- Keeps a docked tray from turning about a fixed locating point 943 mm away, without fighting that point.
- Datum: the tray's underside, and the line to the fixed point. The tray is 6 mm steel with a 24 mm hole.
- A pin of 15.96 mm, hardened, comes up from below to 15 mm above the datum, its last 9 mm tapering to 10 mm.
- The pins stand on two walls of a welded frame, so their distance may be 1 mm out either way.
- Across the line, play must stay under 0.3 mm.
- The tray can arrive 5 mm off; upward push at most 480 N.
- Free space: 7 mm below the datum, 16 mm above.
- Coolant, chips, several dockings a shift.
- Yearly need: 200.

A second round hole would jam as soon as the pins' distance is off. This bush holds the pin in one direction only. Its opening is a slot 16.2 mm wide and 19 mm long, pressed in with its length toward the fixed point. Along the line the pin can stray 1.5 mm either way, more than the frame's 1 mm. Across it there are 0.24 mm of play, which over 943 mm lets the tray turn by only 0.015°.

The entry is a cone, 20.2 mm at its mouth, that gathers the pin's 10 mm tip from 5 mm away. A 28 mm collar under the tray takes the upward push, and a 24.06 mm seat gives the press fit.

It is turned and slotted soft in stainless 420, hardened through against wear, and ground outside. At the slot's ends 2.5 mm of wall remain.

The part in build123d (millimetres):

```python
"""Slotted bush. Its slot points at the other bush, and takes up the error in the pins' distance"""

from build123d import *

CUT = Mode.SUBTRACT
LEAD_IN = 0.5
LOCK_PIN_D = 16
BUSH_D, BUSH_COLLAR, BUSH_LENGTH = 24, 3, 10
BUSH_SEAT, BUSH_BORE, BUSH_SLOT = BUSH_D + 0.06, LOCK_PIN_D + 0.1, (LOCK_PIN_D + 3, LOCK_PIN_D + 0.2)


def turned(*corners):
    """A solid about z through corners (diameter, z), or (diameter, z, chamfer); a negative third size is a radius."""
    face = Face(Wire.make_polygon([(c[0] / 2, c[1]) for c in corners]))
    for corner in corners:
        if len(corner) > 2:
            at = [face.vertices().sort_by_distance((corner[0] / 2, corner[1], 0))[0]]
            face = face.chamfer_2d(corner[2], corner[2], at) if corner[2] > 0 else face.fillet_2d(-corner[2], at)
    return Solid.revolve(Plane.XZ * face, 360, Axis.Z)


def make_locating_bush(bore=BUSH_BORE):
    """Pressed into the tray from below; its cone gathers the lock pin"""
    with BuildPart() as bush:
        add(turned((BUSH_D + 4, -BUSH_COLLAR, LEAD_IN), (BUSH_D + 4, 0), (BUSH_SEAT, 0), (BUSH_SEAT, BUSH_LENGTH, LEAD_IN), (bore, BUSH_LENGTH), (bore, 0), (bore + 4, -BUSH_COLLAR)))
    return bush.part


with BuildPart() as bush:
    add(make_locating_bush(BUSH_SLOT[1]))
    with BuildSketch():
        SlotOverall(*BUSH_SLOT)
    extrude(amount=BUSH_LENGTH, both=True, mode=CUT)

result = bush.part
```
